One side of a robot's upper arm is an open cast pocket full of cables, and it needs a cover. Put the datum on the lower joint axis, y toward the upper joint at (0, 390), x toward the arm's back. The pocket's flat rim is 6.5 mm wide. Its outer edge follows 70.5 mm radii round both joints, a back that bows out to x = 118, and a hollow front of 380 mm radius that reaches x = -8. M3 threads are at (-41.85, -51.68), (66.34, -4.64), (-20.55, 63.25), the same three mirrored about y = 195, and (1, 186) and (109, 186).

A hose outlet is wanted round (80, 213), at least 20 x 115 mm, its long axis leaning 6° toward the back. Its lid takes three M3 screws: 73 mm up that axis, and 73 mm down it at 11 mm either side. A strip inside is held by four M3 screws, 22.5 and 37.5 mm either side of (-23, 421) on a line rising at 40°. Expect knocks; 500 a year.

The rim is flat, so the cover can be a flat plate with the pocket's own outline. Little then stands out to catch on a fixture. It is laser-cut from 3 mm 5052 aluminium, tapped for the lid and painted. A pressed cover would need tooling and gain nothing here.

Three millimetres resists knocks over the long open span and gives the lid's M3 screws one diameter of thread, enough for a small lid. Eight 3.4 mm holes fix the cover: three round each joint and two near mid-length.

The outlet is a 22 x 126 mm window with 8 mm corners, leaning 6° with the hose's path. Its ends stop 8.5 mm short of the lid's threads. Four more 3.4 mm holes take the screws of the strip inside.

The model, in FreeCAD:

```python
"""Near cover."""

import math
import FreeCAD as App
import Part
from FreeCAD import Vector

ARM_LENGTH = 390
CLEAR = {3: 3.4, 4: 4.5, 5: 5.5, 6: 6.6, 8: 9, 10: 11}
Z = Vector(0, 0, 1)


def polar(r, angle):
    return r * math.cos(math.radians(angle)), r * math.sin(math.radians(angle))


def placed(frame, points):
    return [tuple(frame.multVec(Vector(x, y, 0)))[:2] for x, y in points]


def rounded(w, h, r, thickness):
    box = Part.makeBox(w, h, thickness, Vector(-w / 2, -h / 2, 0))
    upright = [e for e in box.Edges if e.BoundBox.ZLength > thickness / 2]
    return box.makeFillet(r, upright)


COVER_T = 3
ARM_END_R, ARM_BULGE, ARM_THROAT, ARM_THROAT_R, ARM_BLEND = 70.5, 118, -8, 380, 14  # the bowed outline at the covers
COVER_POINTS = [*[(x, z if end < 1 else ARM_LENGTH - z) for end in (0, 1) for x, z in (polar(66.5, a) for a in (231, -4, 108))], (1, 186), (109, 186)]
HATCH_AT = App.Placement(Vector(80, 213, 0), App.Rotation(Z, -6))
TIE_BAR_AT = App.Placement(Vector(-23, ARM_LENGTH + 31, 0), App.Rotation(Z, 40))
TIE_BAR_POINTS = [(u, 0) for u in (-37.5, -22.5, 22.5, 37.5)]


def arm_outline():
    """Two round ends, a convex back that is tangent to them and a concave front."""
    half, r = ARM_LENGTH / 2, ARM_END_R
    c = (half**2 - (ARM_BULGE - ARM_END_R) ** 2) / (2 * (ARM_BULGE - ARM_END_R))
    k = r / math.hypot(c, half)

    # centre of the blend between the lower end and the throat
    throat = Vector(ARM_THROAT - ARM_THROAT_R, half, 0)
    d, to_end, to_throat = throat.Length, r + ARM_BLEND, ARM_THROAT_R - ARM_BLEND
    angle = math.atan2(throat.y, throat.x) - math.acos((to_end**2 + d**2 - to_throat**2) / (2 * to_end * d))
    direction = Vector(math.cos(angle), math.sin(angle), 0)
    blend = direction * to_end

    back = Vector(c * k, -half * k, 0)
    on_end = direction * r
    on_throat = throat + (blend - throat) * (ARM_THROAT_R / to_throat)
    on_blend = blend + (on_end + on_throat - blend * 2).normalize() * ARM_BLEND

    def far(p):
        return Vector(p.x, ARM_LENGTH - p.y, 0)

    arcs = [
        Part.Arc(back, Vector(ARM_BULGE, half, 0), far(back)),
        Part.Arc(far(back), Vector(-r, ARM_LENGTH, 0), far(on_end)),
        Part.Arc(far(on_end), far(on_blend), far(on_throat)),
        Part.Arc(far(on_throat), Vector(ARM_THROAT, half, 0), on_throat),
        Part.Arc(on_throat, on_blend, on_end),
        Part.Arc(on_end, Vector(-r, 0, 0), back),
    ]
    return Part.Face(Part.Wire([a.toShape() for a in arcs]))


HATCH_POINTS = [(0, 73), (-11, -73), (11, -73)]
holes = (CLEAR[3], COVER_POINTS + placed(TIE_BAR_AT, TIE_BAR_POINTS))  # (diameter, points)
threads = (3, placed(HATCH_AT, HATCH_POINTS))  # (size, points)

plate = arm_outline().extrude(Vector(0, 0, COVER_T))
window = rounded(22, 126, 8, COVER_T + 2)
window.translate(Vector(0, 0, -1))
cutters = [window.transformed(HATCH_AT.toMatrix())]
for d, points in (holes, threads):
    for x, y in points:
        cutters.append(Part.makeCylinder(d / 2, COVER_T + 2, Vector(x, y, -1)))

result = plate.cut(cutters)
Part.show(result)
```
